For the tip of a toy dog's muzzle we need a black nose that small fingers can't pick off. It lies in a shallow recess with an oval outline, 28 mm wide, 11.6 mm high and 0.7 mm deep, in the sloping skin of the face. A 5.6 mm hole runs straight back from the recess, 5.6 mm below its top edge and 6 mm above its bottom edge, to a shoulder 1.6 mm thick with a 2.9 mm hole; from that shoulder the top edge of the recess lies 3.8 mm forward and the bottom edge 13.3 mm. The inside of the head is open for a tool during assembly. It carries no working load, only knocks and fingernails, and 100,000 are needed a year.

Glue would be one more step to control and a clip could be levered out, so I hold the nose with one screw from inside the head, where a child can't reach it.

It is an ABS moulding, black right through, so scratches don't show white. The visible part follows the muzzle and stands 1.1 mm proud. With 0.65 mm sunk in the recess, it is about 1.75 mm thick, and its rear edge lies below the skin, away from fingernails. The oval recess also keeps it from turning while the screw is driven.

A 5.2 mm boss runs back through the 5.6 mm hole to the shoulder. A 2.6 x 8 tapping screw passes the 1.6 mm shoulder and bites 6.4 mm into it; the pilot is 10 mm deep. The nose lands on the shoulder just before it touches the floor of the recess, so the screw doesn't bend the thin shell.

A pilot 7.5 mm deep is enough for the screw, but it leaves the boss solid for 5 mm between the pilot's end and the visible face, against 1.75 mm around it, and the face sinks there. So the pilot goes 10 mm deep, which leaves 2.5 mm on its axis and, as the face slopes, about 1.6 mm at the upper edge of its end.

The part in CadQuery (millimetres):

```python
"""Nose. X runs forward through the muzzle, Z up; the origin lies inside the head, and the boss meets the shoulder at (51.5, 0, 14)."""

import math
import cadquery as cq

DRAFT = 0.7
PLAY = 0.1
RELIEF = 0.6  # depth of the nose's recess, less PLAY
PILOT = 2.0
BOSS = 5.2
SEAM_ROW = (0, 43, -46, 46, -1, 2.1, 2.2)
FACE_ROWS = (SEAM_ROW, (8, 42.7, -45.7, 45.7, -1, 2.1, 2.2), (25, 41, -41.5, 41, -8.5, 2.1, 2.3), (37, 39.6, -34, 22, -8, 2.1, 2.3),
             (47, 35, -28, 21, -4, 2.1, 2.3), (58, 27, -18, 20, 2, 2.1, 2.2), (65, 13, -3, 13, 5, 2, 2))
NOSE_EDGE = ((56, 0, 20), (57, 9, 19), (59, 14, 15), (63, 10, 10), (65, 0, 8))
NOSE_APEX, NOSE_PROUD, NOSE_SCREW = (40, 0, 11), 1.1, (51.5, 0, 14)


def slope(degrees):
    return math.tan(math.radians(degrees))


def polar(r, degrees):
    return r * math.cos(math.radians(degrees)), r * math.sin(math.radians(degrees))


def both_sides(half):
    """An outline from its half on +y."""
    return [*half, *((p[0], -p[1], *p[2:]) for p in half[::-1] if p[1])]


X = cq.Vector(1, 0, 0)


def peg(d, at, way, length, draft=DRAFT):
    """A round post or hole, d across where it starts, that widens along its way."""
    return cq.Solid.makeCone(d / 2, d / 2 + length * slope(draft), length, cq.Vector(at), way)


def blend(rows, t):
    """The row at t (0 to 1) on the smooth curve that the rows steer."""
    k = min(3, len(rows) - 1)
    spans = len(rows) - k
    knots = [0] * k + [i / spans for i in range(spans + 1)] + [1] * k
    first = min(int(t * spans), spans - 1)
    d = list(rows[first:first + k + 1])
    for r in range(1, k + 1):
        for j in range(k, r - 1, -1):
            f = (t - knots[first + j]) / (knots[first + j + k + 1 - r] - knots[first + j])
            d[j] = [a + f * (b - a) for a, b in zip(d[j - 1], d[j])]
    return d[k]


def laid(rows, wall):
    """The rows moved in by a wall, with a tip at the closed front end. A room runs past the open end."""
    rows, out = [(r[0], -r[1], *r[1:]) for r in rows], []
    last = len(rows) - 1
    for k, r in enumerate(rows):
        a, b = rows[max(k - 1, 0)], rows[min(k + 1, last)]
        steps = [wall * (0.6 if k == last else min(math.hypot(1, (b[i] - a[i]) / (b[0] - a[0])), 1.6)) for i in range(1, 5)]
        if k == last:
            x = r[0] - wall
        else:
            x = min(r[0] - (abs(wall) / 2 if k == 0 else 0), rows[-1][0] - wall - 0.5)
        y = (r[1] + r[2]) / 2
        out.append((x, min(r[1] + steps[0], y - 0.5), max(r[2] - steps[1], y + 0.5),
                    min(r[3] + steps[2], r[5] - 0.5), max(r[4] - steps[3], r[5] + 0.5), *r[5:]))
    r = out[-1]
    y = (r[1] + r[2]) / 2
    return out + [(r[0], y, y, r[5], r[5], *r[5:])]


def stations(rows, wall):
    """Rows at even steps along a skin."""
    rows = laid(rows, wall)
    ts = [0.996 * k / 200 for k in range(201)]
    fine = [blend(rows, t) for t in ts]
    run = [0]
    for a, b in zip(fine, fine[1:]):
        run.append(run[-1] + sum(math.hypot(b[0] - a[0], b[i] - a[i]) for i in range(1, 5)))
    count = len(rows) * 3
    out = []
    for k in range(count + 1):
        s = run[-1] * k / count
        i = min(sum(r <= s for r in run), 200) - 1
        out.append(blend(rows, ts[i] + (ts[i + 1] - ts[i]) * (s - run[i]) / (run[i + 1] - run[i])))
    return out


def closed_spline(points):
    """A smooth closed wire with its points at even parameters."""
    return cq.Wire.assembleEdges([cq.Edge.makeSpline(points, periodic=True, parameters=list(range(len(points) + 1)))])


def section(row):
    x, y0, y1, z0, z1, mid, above, below = row
    points = []
    for k in range(32):
        c, s = polar(1, (k - 7) * 360 / 32)
        n, high = (above, z1 - mid) if s > 0 else (below, mid - z0)
        r = (abs(s) ** n + abs(c) ** n) ** (-1 / n)
        points.append(cq.Vector(x, (y0 + y1) / 2 + (y1 - y0) / 2 * r * c, mid + high * r * s))
    return closed_spline(points)


def pilot(at, way, depth, d=PILOT):
    """A cored hole for a tapping screw, with its lead-in."""
    return peg(d, at, way, depth, -0.6).fuse(peg(d + 0.6, at, way, 0.4, -45))


def face_skin(wall=0.0):
    """The face as a smooth solid along x; with a wall, the room inside it."""
    return cq.Solid.makeLoft([section(r) for r in stations(FACE_ROWS, wall)])


def seat_cone(edge, apex, tilt, shrink=0.0):
    """The cone from a point through an outline on the skin, in which an insert sits."""
    c, s = polar(1, tilt)
    apex, way = cq.Vector(apex), cq.Vector(c, 0, s)
    ring = cq.Edge.makeSpline([cq.Vector(p) for p in both_sides(edge)], periodic=True)
    rays = [ring.positionAt((k + 0.5) / 48) - apex for k in range(48)]
    cuts = [[apex + way * shrink + ray * (d / ray.dot(way)) for ray in rays] for d in (4, 50)]
    return cq.Solid.makeLoft([closed_spline(c) for c in cuts], True)


def nose_cone(shrink=0.0):
    return seat_cone(NOSE_EDGE, NOSE_APEX, 10, shrink)


under = cq.Workplane(obj=face_skin(RELIEF + PLAY / 2)).cut(cq.Workplane(obj=peg(BOSS, NOSE_SCREW, X, 14)))
nose = (
    cq.Workplane(obj=face_skin(-NOSE_PROUD))
    .intersect(cq.Workplane(obj=nose_cone(PLAY)))
    .cut(under)
    .cut(cq.Workplane(obj=pilot(NOSE_SCREW, X, 10)))  # deeper than the screw needs, against a sink in the face
)

result = nose
```
